This piece draws the two forked lugs of a pipe clamp together when a hand nut is turned, and swings out of the upper fork to release them.

Measured from its pivot:
- Pivot pin of 3.52 mm diameter, across a fork 5.5 mm wide. The fork's floor comes as near as 4.6 mm.
- The upper fork is also 5.5 mm wide at its narrowest.
- A washer, 1 mm thick with a 5.3 mm bore, seats at 34 mm when the clamp is first closed and at 21 mm when tight.
- The nut above it is threaded M5 × 0.8, with a 0.25 mm deep countersink. It must catch about three threads at the first position.
- The nut's wings stand 21.8 mm above the washer. The bolt's end should stay below their tips when tight.

Tension is 1,000 N. It works in room air up to 150 °C. Yearly need: 50,000.

An eye on a threaded shank can be headed from wire with little waste, so the bolt is 23MnB4, cold-headed, thread-rolled, hardened and nickel-plated.

The wire is 4.5 mm, about the pitch diameter of M5, so rolling raises the thread to size. The first 7 mm from the pivot stay plain. The eye starts as an 8 mm ball, which takes 268 / 15.9 = 17 mm of wire, or 3.7 diameters, and upsets in two blows. It is trimmed to flats 5 mm apart, with 0.25 mm free on each side in the fork. Its 4 mm radius clears the floor. The hole is drilled to 3.7 mm.

The length is 38.5 mm. At first closing 3.5 mm stands above the washer. Less the 0.6 mm end chamfer and the nut's countersink, that is about three threads. When tight the end is 16.5 mm above the washer, below the wing tips.

Stress in the thread is 1,000 / 14.2 = 70 MPa.

CAD program (FreeCAD, mm):

```python
"""Swing bolt."""

import FreeCAD as App
import Part
from FreeCAD import Vector

THREAD_D = 5
BOLT_L, BOLT_CHAMFER = 38.5, 0.6
NECK_D, NECK_L = 4.5, 7
EYE_D, EYE_T, EYE_HOLE_D = 8, 5, 3.7

# Eye: a ball with two flats
eye = Part.makeSphere(EYE_D / 2).common(
    Part.makeBox(2 * EYE_D, EYE_T, 2 * EYE_D, Vector(-EYE_D, -EYE_T / 2, -EYE_D))
)

neck = Part.makeCylinder(NECK_D / 2, NECK_L)

# Threaded length, chamfered at the free end
thread = Part.makeCylinder(THREAD_D / 2, BOLT_L - NECK_L, Vector(0, 0, NECK_L))
end_edges = [e for e in thread.Edges if e.CenterOfMass.z > BOLT_L - 0.01]
thread = thread.makeChamfer(BOLT_CHAMFER, end_edges)

bolt = eye.multiFuse([neck, thread]).removeSplitter()

# Pivot hole across the flats
hole = Part.makeCylinder(EYE_HOLE_D / 2, 2 * EYE_T, Vector(0, -EYE_T, 0), Vector(0, 1, 0))
result = bolt.cut(hole)
Part.show(result)
```
